On a floor grinder's transport wheel, a sloping arm meets a level pad that carries the castor. This piece stands upright between them and passes the load across.

The arm is a 50 mm square tube with a 3 mm wall. It is cut at 21 degrees, so its end is a rectangle 50 wide and 53.6 high. On the other side, the pad's edge is 68 wide and 15 thick, and its middle lies 10.5 mm above the middle of the tube's end. The castor presses up with 1.5 kN, at most 155 mm from the pad's edge. The wheel is knocked about on site and stowed in the wet. 120 a year.

The pad meets the tube's open end, where only the two thin side walls stand behind its edge, so something has to spread the load out to the tube's four sides. A flat plate does it.

The castor's moment is 1,500 × 0.155 = 232 N m. Taken as a strip held by the tube's top and bottom walls, the plate would see half of that in bending if the pad met it in the middle. The pad sits 10.5 mm higher, so the part below it sees (26.8 + 10.5) / 53.6 = 0.70 of the moment, or 162 N m. At 68 mm wide and 8 mm thick its section modulus is 725 mm³, which makes about 223 MPa. S355 yields at 355 MPa, so the plate holds with a factor of 1.6.

I make it 68 × 74 mm. That matches the pad's edge and leaves 9 to 10 mm round the tube for a fillet weld on all four sides. The corners have a 6 mm radius. It is laser-cut with its one hole, and zinc-plated once the arm is welded.

The hole is a drain. The arm rises from the plate to an open upper end, so with a plain plate rain and plating liquor would stand in the tube's low end and rust it from inside. The hole is 8 mm wide and lies on the centre line, 19 mm below the plate's middle, where it comes out just above the tube's bottom wall and clear of the pad. There the plate sees only 7.8 / 53.6 = 0.15 of the moment, or 34 N m, which makes about 53 MPa in the 60 mm left beside the hole. The plate must be welded on with the hole at the bottom.

The part in CadQuery (millimetres):

```python
"""Arm end plate."""

import cadquery as cq

PLATE_T = 8
END_PLATE = (68, 74)
DRAIN_D, DRAIN_Y = 8, 19  # y points down as the plate stands, so the hole lies just above the tube's bottom wall

result = (
    cq.Workplane("XY")
    .box(*END_PLATE, PLATE_T, centered=(True, True, False))
    .edges("|Z")
    .fillet(6)
    .cut(cq.Workplane("XY").center(0, DRAIN_Y).circle(DRAIN_D / 2).extrude(PLATE_T))
)
```
